- This piece closes the bottom of a needle valve for cold, water-based glue, holds the wearing parts, and leads the glue to a manifold.
- Heights in mm from the valve body's underside, up positive.
- Body: M14 × 1 thread, 8 deep, core 13; then a bore of 12 from 10.8 to 25. The glue port, with its thread, opens into it from 14.6 up.
- Seat insert: 6.56 across, from 0 to 6, with a 2 mm hole. Needle guide: 7.56 across, standing on it. Both are pressed in, and must come out with a plain pin.
- Manifold: top at −12, inlet M10 × 1, with a sealing ring 8 across and 3.6 thick on a shoulder at −25. It is turned until its outlets lie across the belt, then locked by a nut 5 high.
- Glue at up to 4.5 bar; the needle shuts with 42 N.
- Yearly need: 12.

One turned piece does three jobs on one axis: plug, holder and outlet. 303 suits it, because it resists water-based glue and cuts threads cleanly.

The glue is sealed by an O-ring of 1.5 cord on the nose, above the M14 × 1 thread, so the thread stays clean. The groove is 9.6 across in a bore of 12, which leaves 1.2 for the cord, a squeeze of 20%. On its groove the ring stands 12.6 across and passes the thread's 13 core uncut. The groove ends at 13.5, which is 1.1 below the glue port.

Inside, a pocket of 6.5 takes the insert and one of 7.5 the guide. The outlet is 3 wide, more than the insert's 2 mm hole, so a pin from below bears on the insert and pushes both out.

The M10 × 1 outlet ends at −22 and presses the 3.6 ring to 3. The flange is 6 thick, leaving 6 for the manifold's lock nut. Two flats, 17 apart, take a spanner.

The model, in FreeCAD:

```python
"""Valve seat."""

import FreeCAD as App
import Part
from FreeCAD import Vector

VALVE_W = 30
SEAT_THREAD, SEAT_THREAD_L, SEAT_FLANGE, SEAT_END, SEAT_NOSE, SEAT_RING_Z = (14, 1), 8, 6, -22, 15, 12.5
SEAT_D, SEAT_FLATS, SEAT_GROOVE, SEAT_GROOVE_W, OUTLET_THREAD = 20, 17, 9.6, 2, (10, 1)
CHAMBER_D = 12
GUIDE_SEAT = 7.5
SEAT_BORE = 6.5
INSERT_H = 6
FEED_D = 3
RELIEF, LEAD_IN = 2, 0.8  # width of a thread's relief, and length of a seat's chamfer
SIDES = (-1, 1)


def relief(thread):
    d, pitch = thread
    return round(d - 1.4 * pitch, 1)


def block(xs, ys, zs):
    size = [abs(b - a) for a, b in (xs, ys, zs)]
    return Part.makeBox(*size, Vector(min(xs), min(ys), min(zs)))


def about(size):
    return -size / 2, size / 2


def turned(*points):
    """Revolves an outline of (diameter, z) about z."""
    # The outline starts on +y, so that the flange's seam is cut away with its flat
    outline = [Vector(0, d / 2, z) for d, z in points]
    face = Part.Face(Part.makePolygon(outline + outline[:1]))
    return face.revolve(Vector(0, 0, 0), Vector(0, 0, 1), 360)


nose, screwed, (low, high) = CHAMBER_D - 0.05, SEAT_THREAD[0], (SEAT_RING_Z + z for z in about(SEAT_GROOVE_W))
outlet = [(relief(OUTLET_THREAD), SEAT_END), (OUTLET_THREAD[0], SEAT_END + LEAD_IN), (OUTLET_THREAD[0], -SEAT_FLANGE - RELIEF),
          (relief(OUTLET_THREAD), -SEAT_FLANGE - RELIEF), (relief(OUTLET_THREAD), -SEAT_FLANGE)]
spigot = [(relief(SEAT_THREAD), 0), (relief(SEAT_THREAD), RELIEF), (screwed, RELIEF), (screwed, SEAT_THREAD_L - 1.5), (nose, SEAT_THREAD_L - 0.5),
          (nose, low), (SEAT_GROOVE, low), (SEAT_GROOVE, high), (nose, high), (nose, SEAT_NOSE - 0.5), (nose - 1, SEAT_NOSE)]
inside = [(GUIDE_SEAT + LEAD_IN, SEAT_NOSE), (GUIDE_SEAT, SEAT_NOSE - LEAD_IN), (GUIDE_SEAT, INSERT_H), (SEAT_BORE, INSERT_H), (SEAT_BORE, 0), (FEED_D, 0), (FEED_D, SEAT_END)]

seat = turned(*outlet, (SEAT_D, -SEAT_FLANGE), (SEAT_D, 0), *spigot, *inside)
for side in SIDES:
    seat = seat.cut(block(about(VALVE_W), (side * SEAT_FLATS / 2, side * VALVE_W), (-SEAT_FLANGE, 0)))

result = seat
Part.show(result)
```
